A sensor cable runs outside a prosthetic hand, and this part carries its two clamps at the wrist. The datum is the wrist's axis and face, with angles counted from the thumb side toward the palm. The hand's metal band is 46 mm across and reaches from 0.6 to 14 mm, with M2.5 threads at 7 mm, at 62° and 80°. Locking screws at 20° and 140° must stay reachable. Beyond the band the soft palm cover swells outward. The cable runs parallel to the axis, 41 mm from it at 109°. The clamps are 7.5 mm long, 12 mm wide and 12 mm high, centred at 7.3 and 16.7 mm; they stand square to the 135° direction, with their middles 3 mm and their 2.2 mm tapping screws 5.5 mm from the cable, toward the 135° line through the axis. Each screw reaches 7 mm below its clamp. Loads are the cable's weight and an occasional tug. Five a year.

The bracket must follow a round band on one side and a free-form rubber palm on the other, which suits sintered PA12 and would be slow to mill. At this volume there is no tool to pay for.

Its body is a saddle that rests on the 46 mm band and reaches past its edge; at 17 mm it is just long enough for both clamps. Two M2.5 screws hold it. Their heads sit on 4.9 mm spot faces that leave 2.5 mm of plastic under them; these are shallow, so the heads stand about 2 mm proud. The saddle spans about 54° to 115°, so both locking screws stay free.

On top, a flat 12 mm wide lies 31 mm from the axis and matches the clamps' footprint. Each clamp screw bites into a 1.8 mm pilot hole, 7.6 mm deep. A foot reaches forward over the palm cover, 0.3 mm off the rubber. If the cable is tugged toward the fingers, the foot comes to rest there and the bracket tips no further.

The model, in FreeCAD:

```python
"""Cable bracket. x runs along the wrist's axis, from its face toward the fingers; y points to 45° and z to 135°. The palm is drawn with y at 0° and turned to match."""

import math
import FreeCAD as App
import Part
from FreeCAD import Vector

X, Y, Z = Vector(1, 0, 0), Vector(0, 1, 0), Vector(0, 0, 1)
CLEARANCES = {2: 2.4, 2.5: 2.9, 3: 3.4, 4: 4.5}


def polar(r, angle, centre=(0, 0)):
    return centre[0] + r * math.cos(math.radians(angle)), centre[1] + r * math.sin(math.radians(angle))


PALM_ROWS = [(14.3, -23, 23, -23, 23, 2, 0, 0), (22, -25, 26, -25, 20, 2.3, -2, 5), (30, -28, 31, -27, 16, 2.6, -6, 14), (38, -32, 36, -29, 12, 3.1, -10, 22), (46, -34, 39, -30, 10, 3.3, -11, 26),
             (54, -35, 41, -30, 10, 3.3, -11, 23), (62, -35, 41, -30, 10, 3.3, -10, 15), (70, -35, 41, -29.5, 10, 3.4, -9, 8), (78, -35, 41, -27, 11, 3.7, -8, 3), (85, -35, 41, -25, 11, 4.2, -8, 0)]
SWELL_AT, SWELL_SPREAD = 66, 33  # degrees round the palm
WRIST_BAND_D = 46
BRACKET_SCREW_ANGLES, BRACKET_SCREW_X = (62, 80), 7
PLUG_END = 30
BRACKET_TURN = 45
BRACKET_X = (3.5, 20.5)
BRACKET_TOP = 31
BRACKET_Y = (9, 21)
BRACKET_FOOT = [(15, 6), (30, 12), (30, 30), (15, 30)]
JAW_X = (7.3, 16.7)
JAW_SCREW_Y = -2.5
JAW_PILOT = 7.6


def prism(points, direction):
    """Extrudes the polygon through the points."""
    return Part.Face(Part.makePolygon([*points, points[0]])).extrude(direction)


def flowing(rows, places):
    """Rows at these values of their first figure, on smooth curves that never overshoot."""
    rates = [[(v - u) / (b[0] - a[0]) for u, v in zip(a, b)] for a, b in zip(rows, rows[1:])]
    slopes = [rates[0], *([2 * p * q / (p + q) if p * q > 0 else 0 for p, q in zip(a, b)] for a, b in zip(rates, rates[1:])), rates[-1]]
    out = []
    for s in places:
        k = min(max(sum(r[0] <= s for r in rows) - 1, 0), len(rows) - 2)
        h = rows[k + 1][0] - rows[k][0]
        t = (s - rows[k][0]) / h
        out.append([(1 + 2 * t) * (1 - t) ** 2 * a + t * (1 - t) ** 2 * h * p + t * t * (3 - 2 * t) * b + t * t * (t - 1) * h * q for a, b, p, q in zip(rows[k], rows[k + 1], slopes[k], slopes[k + 1])])
    return out


def spaced(first, last, count):
    return [first + (last - first) * k / (count - 1) for k in range(count)]


def outline_point(row, angle):
    """Where the section of a limb lies, so many degrees from +y toward +z."""
    x, y0, y1, z0, z1, n, mid, swell = row
    c, s = polar(1, angle)
    full = (abs(c) ** n + abs(s) ** n) ** (1 / n)
    ray = Vector(0, (y1 - y0) / 2 * c / full, (z1 - mid if s > 0 else mid - z0) * s / full)
    off = (math.degrees(math.atan2(ray.z, ray.y)) - SWELL_AT + 180) % 360 - 180
    return Vector(x, (y0 + y1) / 2, mid) + ray + Vector(ray).normalize() * (swell * math.exp(-((off / SWELL_SPREAD) ** 2)))


def lofted(grid, grow=0.0, past=0.0):
    """A smooth solid through rings of points, grown along its normals; its flat ends run on by past."""
    wires, last = [], len(grid) - 1
    for i, ring in enumerate(grid):
        ahead, points = (ring[len(ring) // 4] - ring[0]).cross(ring[len(ring) // 2] - ring[0]).normalize(), []
        for j, p in enumerate(ring):
            normal = (ring[(j + 1) % len(ring)] - ring[j - 1]).cross(grid[min(i + 1, last)][j] - grid[max(i - 1, 0)][j]).normalize()
            if i in (0, last):
                normal = (normal - ahead * normal.dot(ahead)) * (1 / (1 - normal.dot(ahead) ** 2))
            points.append(p + normal * grow + ahead * (past * ((i == last) - (i == 0))))
        curve = Part.BSplineCurve()
        curve.interpolate(Points=points, PeriodicFlag=True, Parameters=[float(k) for k in range(len(points) + 1)])
        wires.append(Part.Wire(curve.toShape()))
    return Part.makeLoft(wires, True, False, False, 8)


def limb(rows, count, points, first, grow, past):
    stations = flowing(rows, spaced(rows[0][0], rows[-1][0], count))
    return lofted([[outline_point(row, first + k * 360 / points) for k in range(points)] for row in stations], grow, past)


def palm_skin(grow=0.0, past=0.0):
    """The palm, turned into the bracket's frame."""
    return limb(PALM_ROWS, 15, 36, 200, grow, past).rotated(Vector(0, 0, 0), X, -BRACKET_TURN)


BRACKET_SEAT_R = 25.5

y0, y1 = BRACKET_Y
foot = prism([Vector(x, y0 + 4, z) for x, z in BRACKET_FOOT], Y * (40 - y0 - 4))
foot = foot.makeFillet(1, [e for e in foot.Edges if e.BoundBox.YLength > 1])
foot = foot.common(palm_skin(2.5))

profile = [(0, 0), polar(26.5, 9), polar(27, 42), (y1, BRACKET_TOP), (y0, BRACKET_TOP), polar(26, 70)]
bracket = prism([Vector(BRACKET_X[0], y, z) for y, z in profile], X * (BRACKET_X[1] - BRACKET_X[0]))
bracket = bracket.cut(Part.makeBox(5.5, 40, 17, Vector(BRACKET_X[1] - 5.5, 0, 0)))
bracket = bracket.fuse(foot).removeSplitter()
bracket = bracket.cut(Part.makeCylinder(WRIST_BAND_D / 2, PLUG_END, Vector(0, 0, 0), X))
bracket = bracket.cut(palm_skin(0.3, 0.1))

for a in BRACKET_SCREW_ANGLES:
    mouth = Vector(BRACKET_SCREW_X, *polar(BRACKET_SEAT_R + 6, a - BRACKET_TURN))
    inward = Vector(0, *polar(-1, a - BRACKET_TURN))
    bracket = bracket.cut(Part.makeCylinder(4.9 / 2, 6, mouth, inward))
    bracket = bracket.cut(Part.makeCylinder(CLEARANCES[2.5] / 2, 9, mouth, inward))
for x in JAW_X:
    bracket = bracket.cut(Part.makeCylinder(1.8 / 2, JAW_PILOT, Vector(x, (y0 + y1) / 2 + JAW_SCREW_Y, BRACKET_TOP), -Z))

result = bracket.removeSplitter()
Part.show(result)
```
